Beside the narrow waist of a robot's lift plate, the top of the body is open above each drive wheel. This fixed cover closes it, and people may step on it (1 kN).

Coordinates in mm are from the robot's middle, x along it and y outward; heights are from the supports' tops.

- Supports: M4 standoffs at (0, 262), (±113, 287), (±160, 262) and (±213, 283).
- The lift plate moves up and down beside it. Its edge runs along y = 243 and turns outward at x = ±234, with R18 in the corners. Keep at least 2 clear.
- The rim's inner face is at y = 315, its top 13 high. Nothing may stand above it or catch a cart's underside.
- It must lift off with a hand tool.
- Air from -25 to 45 °C; 100 a year.

A flat plate does the job, since the supports already stand level. Aluminium 5052-H32, 9.53 mm thick, weighs about 0.8 kg, against 2.3 kg in steel, and stays below the rim's top.

The longest gap between neighbouring supports along the plate is 113 mm. A 1 kN step there gives 28 N m; over the full width, 68 × 9.53² / 6 = 1,030 mm³, that is 27 MPa. The thickness also buries the heads of seven countersunk M4 screws, so nothing catches.

The outline is 462 × 68 mm. It keeps 3 mm from the moving plate and 1 mm from the rim. The two inner corners have R15, so the gap stays 3 mm round the plate's R18.

Laser cutting gives the outline, the holes are countersunk, and powder coating finishes the face.

CAD program (build123d, mm):

```python
"""Deck insert."""

from build123d import *

WIDTH = 771
PLATE_10 = 9.53
CLEAR = {3: 3.4, 4: 4.5, 5: 5.5, 6: 6.6, 8: 9, 10: 11, 12: 13.5}
SUNK_HEAD = 2.24  # ISO 10642, times the thread
BUMPER_OUT = 23.5
HALF_W = WIDTH / 2 - BUMPER_OUT
RIM_IN = 47
DECK_IN, DECK_GAP = RIM_IN + 1, 3
WAIST_X = 234
WAIST_Y = 243
WAIST_R = 18
INSERT_POSTS = [(side * x, y) for x, y in ((213, 283), (160, 262), (113, 287)) for side in (-1, 1)] + [(0, 262)]


def sunk_holes(points, size, face):
    """Holes for countersunk screws whose heads lie in the plane face."""
    with Locations(*[face.location * Pos(*p) for p in points]):
        CounterSinkHole(CLEAR[size] / 2, SUNK_HEAD * size / 2, counter_sink_angle=90)


def top(z):
    return Plane.XY.offset(z)


with BuildPart() as insert:
    with BuildSketch() as outline:
        with Locations((0, WAIST_Y + DECK_GAP)):
            Rectangle(2 * (WAIST_X - DECK_GAP), HALF_W - DECK_IN - WAIST_Y - DECK_GAP, align=(Align.CENTER, Align.MIN))
        fillet(outline.vertices().group_by(Axis.Y)[0], WAIST_R - DECK_GAP)
    extrude(amount=PLATE_10)
    sunk_holes(INSERT_POSTS, 4, top(PLATE_10))

result = insert.part
```
